The front of a countertop cooker's base needs a panel, 500,000 a year, that closes the lamp opening, holds two lenses and keeps spills out beside a 180 °C plate. From the centre of the plate's face, z downward and front at −y, the opening is 58 mm wide at z 4.7, narrows 7° a side and ends at z 31 with 9.5 mm corners, in a conical face of radius 71 at z 4.7 that widens 9° downward. The lenses sit at x ±16, z 20, with bodies 10.3 mm across at the tip and 10.5 at a flange 13.1 across and 1.2 thick, which rests on a web at y −61; a 2.9 mm tapping screw comes through that web at x 0, z 20. The plate's skirt hangs to z 4 between radii 63.9 and 65.5, and the base's wall, radius 63.3 with its top at z 2.6, must continue behind it.

The panel sits beside a hot plate, so it is compression-moulded in heat-resistant phenolic and painted to match the shell. It is drawn along the lenses' axis; pins on the core then form the lens holes and the screw's pilot hole without slides.

Its outline is drafted, so it leaves 0.2 mm to the opening at the back and up to 0.6 mm in front, and its front continues the cone. The upper edge carries the base's wall across the gap, 1.8 mm thick and up to z 2.6. That is 1.4 mm above the skirt's lower edge, so drips fall outside.

Two sleeves 14 mm across end 1.2 mm short of the web, exactly the flange's thickness, so each lens is shut in without a fastener of its own. The boss between them reaches the web and takes the one screw. The holes widen toward the back, like the lenses. An oblong bezel, 0.6 mm proud, with a recess that goes 0.6 mm below the panel's face, frames both lamps.

The part in CadQuery (millimetres):

```python
"""Lamp panel."""

from math import radians, tan
import cadquery as cq

DRAFT = 1
CORE_DRAFT = 2
WALL = 2.5
SEAM = 0.4
BASE_H = 44
BASE = (67, 44, 126)
BASE_RIM = 4.7
BODY_INSET = 3
DAM_INSET = 3.7
DAM_Z = 2.6
BOSS_D = 6.5
PILOT_D = 2.5
PILOT_DEPTH = 7.6
POD_HALF, POD_Z, POD_TAPER, POD_CORNER, POD_R, POD_SLOPE, POD_EDGE = 31.5, 33.5, 7, 12, 71, 9, 4
LENS_X = 16
LENS_Z = 20
LENS_D = 10.5
RECESS_W = 13
RECESS_DEPTH = 0.6
LENSES = [(-LENS_X, LENS_Z), (LENS_X, LENS_Z)]
WEB_Y = -61
LENS_FLANGE = 1.2


def slope(degrees):
    return tan(radians(degrees))


def figure(*corners):
    """A sketch through these corners; a third number rounds the corner."""
    s = cq.Sketch().polygon([c[:2] for c in corners + corners[:1]])
    for x, y, r in (c for c in corners if len(c) > 2):
        s = s.reset().vertices(cq.NearestToPointSelector((x, y, 0))).fillet(r)
    return s.reset()


def turned(*corners):
    """Corners (r, z), revolved about z."""
    return cq.Workplane("XZ").placeSketch(figure(*corners)).revolve(360, (0, 0, 0), (0, 1, 0))


def posts(places, d, y0, y1, angle=DRAFT):
    """Round bosses or holes, d across at y1 and wider toward y0."""
    length = abs(y1 - y0)
    post = cq.Solid.makeCone(
        d / 2 + length * slope(angle), d / 2, length, cq.Vector(0, 0, 0), cq.Vector(0, 0, y0 - y1)
    )
    return (
        cq.Workplane("XZ", origin=(0, y0, 0))
        .pushPoints(places)
        .eachpoint(lambda loc: post.moved(loc), useLocalCoordinates=True, combine=True)
    )


def pod(inset):
    """The lamp pod's shield shape, seen from the front."""
    top, depth = POD_HALF - inset + BASE_RIM * slope(POD_TAPER), POD_Z - inset
    low, corner = top - depth * slope(POD_TAPER), POD_CORNER - inset
    return figure((top, 0), (low, depth, corner), (-low, depth, corner), (-top, 0))


def pod_r(z):
    return POD_R + (z - BASE_RIM) * slope(POD_SLOPE)


def behind_pod(depth=0):
    """All that lies this far behind the pod's sloping face."""
    return turned(
        (0, BASE_RIM),
        (POD_R - depth, BASE_RIM, POD_EDGE),
        (pod_r(BASE_H) - depth, BASE_H),
        (0, BASE_H),
    )


def panel_room():
    """All that lies behind the lamp panel."""
    edge, far = BASE[0] - BODY_INSET - WALL, POD_Z + 20
    return turned(
        (0, -20),
        (edge, -20),
        (edge, BASE_RIM + 2),
        (pod_r(BASE_RIM + WALL) - WALL, BASE_RIM + 2.3, 1.5),
        (pod_r(far) - WALL, far),
        (0, far),
    )


dam = BASE[0] - DAM_INSET  # it carries the base's wall on across the pod, under the plate
panel = turned(
    (60, DAM_Z - 0.1),
    (dam, DAM_Z),
    (dam, BASE_RIM),
    (POD_R, BASE_RIM + 0.3, POD_EDGE),
    (pod_r(POD_Z), POD_Z),
    (60, POD_Z),
)
outline = (
    cq.Workplane("XZ", origin=(0, -53, 0))
    .placeSketch(pod(WALL + SEAM / 2))
    .extrude(80 - 53, taper=DRAFT)
)
panel = panel.intersect(outline).cut(panel_room())

# sleeves for the lenses and a screw boss
sleeves = (
    posts(LENSES, LENS_D + 3.5, -80, WEB_Y - LENS_FLANGE)
    .union(posts([(0, LENS_Z)], BOSS_D, -80, WEB_Y))
    .intersect(behind_pod(WALL / 2))
)

# bezel
bezel = (
    cq.Workplane("XZ", origin=(0, -68, LENS_Z))
    .slot2D(2 * LENS_X + RECESS_W + 3, RECESS_W + 3)
    .extrude(80 - 68, taper=CORE_DRAFT)
    .intersect(behind_pod(-RECESS_DEPTH))
    .cut(behind_pod(WALL / 2))
)

# the recess within it
recess = (
    cq.Workplane("ZX", origin=(0, -80, LENS_Z))
    .slot2D(2 * LENS_X + RECESS_W + 0.4, RECESS_W + 0.4, 90)
    .extrude(80 - 66, taper=DRAFT)
    .cut(behind_pod(RECESS_DEPTH))
)

result = (
    panel.union(sleeves)
    .union(bezel)
    .cut(recess)
    .cut(posts(LENSES, LENS_D - 0.1, -55, -80, 0.5))
    .cut(posts([(0, LENS_Z)], PILOT_D, -55, WEB_Y - PILOT_DEPTH, 0.5))
)
```
